A pneumatic vacuum valve reports its position through a nine-pin D plug, and this part carries the plug behind the valve's cover and encloses its four soldered wires. Measured from the centre of the cover's flat back face, 55 mm wide and 13 mm high, there is a 5 mm wire hole at the centre, whose grommet head is 6.5 mm across and 1 mm high, and an M3 hole threaded 7 mm deep at 12.5 mm to each side; the plug has a 30.8 × 12.5 × 0.8 mm flange with holes on the same centres, a 19.2 × 10.6 mm rear shell reaching 4 mm behind it, solder cups within 12.7 × 4.5 mm reaching 6.5 mm, and jack posts with 18 mm M3 studs. Plugging force and cable pull act here, the cover comes off before the valve's 150 °C bake, and 1,500 are needed a year.

The block has to space the plug off the cover, leave room for its wires and stay firm when a cable is plugged in or pulled. I mill it from 6061-T6 and anodise it black. Milling needs no mould at 1,500 a year, and aluminium does not creep under the jack posts as a plastic could.

The depth is 12 mm. The studs then enter the cover by 18 − 0.8 − 12 = 5.2 mm, short of the thread's end, and the wires have 12 − 6.5 − 1 = 4.5 mm between cups and grommet.

The outside is 33 × 13 mm, so the whole plug flange lies on it. A 20 × 11 mm pocket, 4.5 mm deep, clears the rear shell but leaves walls of only 1 mm above and below. Behind it the opening narrows to 15 × 7 mm, which still clears cups and grommet and leaves 3 mm walls against the cover. Both openings have 2.5 mm corners for an end mill. Two 3.2 mm through holes, 25 mm apart, pass the studs.

The model, in OpenSCAD:

```openscad
// Connector block.

$fn = 96;

COVER_H = 13;
M3_CLEAR = 3.2;
BLOCK_W = 33;
BLOCK_L = 12;
BLOCK_R = 1;
SHELL_POCKET = [20, 11, 2.5];  // width, height, radius
SHELL_POCKET_L = 4.5;
WIRE_POCKET = [15, 7, 2.5];  // width, height, radius
POST_PITCH = 25;

eps = 0.01;

module rounded_rect(w, h, r) {
    offset(r = r)
        square([w - 2 * r, h - 2 * r], center = true);
}

difference() {
    linear_extrude(BLOCK_L)
        rounded_rect(BLOCK_W, COVER_H, BLOCK_R);

    translate([0, 0, -eps])
        linear_extrude(BLOCK_L + 2 * eps)
            rounded_rect(WIRE_POCKET[0], WIRE_POCKET[1], WIRE_POCKET[2]);

    translate([0, 0, BLOCK_L - SHELL_POCKET_L])
        linear_extrude(SHELL_POCKET_L + eps)
            rounded_rect(SHELL_POCKET[0], SHELL_POCKET[1], SHELL_POCKET[2]);

    for (x = [-POST_PITCH / 2, POST_PITCH / 2])
        translate([x, 0, -eps])
            cylinder(h = BLOCK_L + 2 * eps, d = M3_CLEAR);
}
```
